Discs of fixed vanes in a vacuum pump, each split into two loose halves 0.5 mm thick and 106.8 mm across, must stand 7.2 mm apart, and this part sets that distance. It rests on a disc that lies on a rim 106.9 mm across and at least 1.8 mm high; on top it carries the next disc and then a ring whose skirt, bore 107 mm and 2 mm deep, comes down round that disc. The stack stands in a 110 mm housing bore and is pressed together from above, while blades 100 mm across spin inside it; with three in a pump, 4,500 are made a year.

The halves have nothing to hold them outwards, so the spacer does two jobs: it pinches their rims and fences them in.

It is turned from 6061 tube. Between its two clamping faces it is 6.7 mm tall, which with the 0.5 mm sheet makes the 7.2 mm pitch. Below, a skirt of 107 mm bore reaches 2 mm down, round the disc and 1.5 mm onto the rim beneath, with 0.1 mm of play on diameter. So each ring centres on the one below. On top, a nest 106.9 mm across and 1.8 mm high receives the next skirt. Nest and sheet together are 2.3 mm, more than the skirt's 2 mm, so the load always passes through the vanes' rims.

The bore is 102 mm, 1 mm clear of the blades, and the outside 109.8 mm. Skirt, seat and bore are cut in one chucking.

The part in CadQuery (millimetres):

```python
"""Short spacer."""

import cadquery as cq

NEST_PLAY = 0.1
STACK_PLAY = 0.2
STACK_D = 110
INLET_D = 102
NEST_D, SKIRT_H, NEST_H = 107, 2, 1.8  # each spacer's skirt goes over the stator halves and centres on the piece below
SHEET = 0.5
LOWER_PITCH = 7.2
SPACER_D = STACK_D - STACK_PLAY
SHORT_H = SKIRT_H + LOWER_PITCH - SHEET

nest = (
    cq.Workplane("XY")
    .circle((NEST_D - NEST_PLAY) / 2)
    .extrude(SHORT_H)
    .edges(">Z")
    .chamfer(0.2)
)
inlet = cq.Workplane("XY").circle(INLET_D / 2).extrude(SHORT_H)
skirt = cq.Workplane("XY").circle(NEST_D / 2).extrude(SKIRT_H)

result = (
    cq.Workplane("XY")
    .circle(SPACER_D / 2)
    .extrude(SHORT_H - NEST_H)
    .edges(">Z")
    .chamfer(0.3)
    .edges("<Z")
    .chamfer(0.2)
    .union(nest)
    .cut(inlet)
    .cut(skirt)
    .faces("<Z")
    .edges(cq.selectors.RadiusNthSelector(0))
    .chamfer(0.4)
)
```
